- Soft core of the padding across the front or rear of a 64 kg robot, which may hit walls and other robots at up to 4.4 m/s.
- **Backing board:** flat, 125 mm high and 662 mm long. Two of these parts lie one above the other and share its height equally.
- **Corners:** the part runs past both ends of the board to cover the side padding, whose outer faces are 414 mm from the board's middle.
- **Cover:** fabric about 1 mm thick is pulled tight round both parts and closed over their ends. It must not stand out past the side padding.
- Used indoors, with repeated knocks in one place.
- Must recover its shape between matches and be cheap to replace.
- Yearly need: 4.

A foam roll already has the rounded front that the cover needs, so it is only cut to length. Two rolls fill the 125 mm board when each is 62.5 mm in diameter.

The length is 816 mm, which puts each end 408 mm from the middle. That covers the corner and leaves about 6 mm before the side padding's outer face, enough for the folded fabric.

The roll is hollow, with a 19 mm bore and a foam wall of about 22 mm. The bore closes first in a knock, so contact begins softly before the wall itself is crushed. Solid foam would be stiffer at first touch and heavier. The part needs no fixings, because the stretched cover holds it against the board.

The part in build123d (millimetres):

```python
"""End noodle. Z runs along it from one end; the board's middle is at z = 408."""

from build123d import *

UP = (Align.CENTER, Align.CENTER, Align.MIN)
BOARD_H = 125
NOODLE_D = BOARD_H / 2
END_BUMPER_L = 816


def rod(d, start, end, mode=Mode.ADD):
    """A round feature on the z axis."""
    with Locations((0, 0, start)):
        Cylinder(d / 2, end - start, align=UP, mode=mode)


outside = NOODLE_D
bore = 19
length = END_BUMPER_L
edge = 0

with BuildPart() as tube:
    rod(outside, 0, length)
    rod(bore, 0, length, Mode.SUBTRACT)
    if edge:
        chamfer([e for e in tube.edges().filter_by(GeomType.CIRCLE) if e.radius > bore / 2 + 0.1], edge)

result = tube.part
```
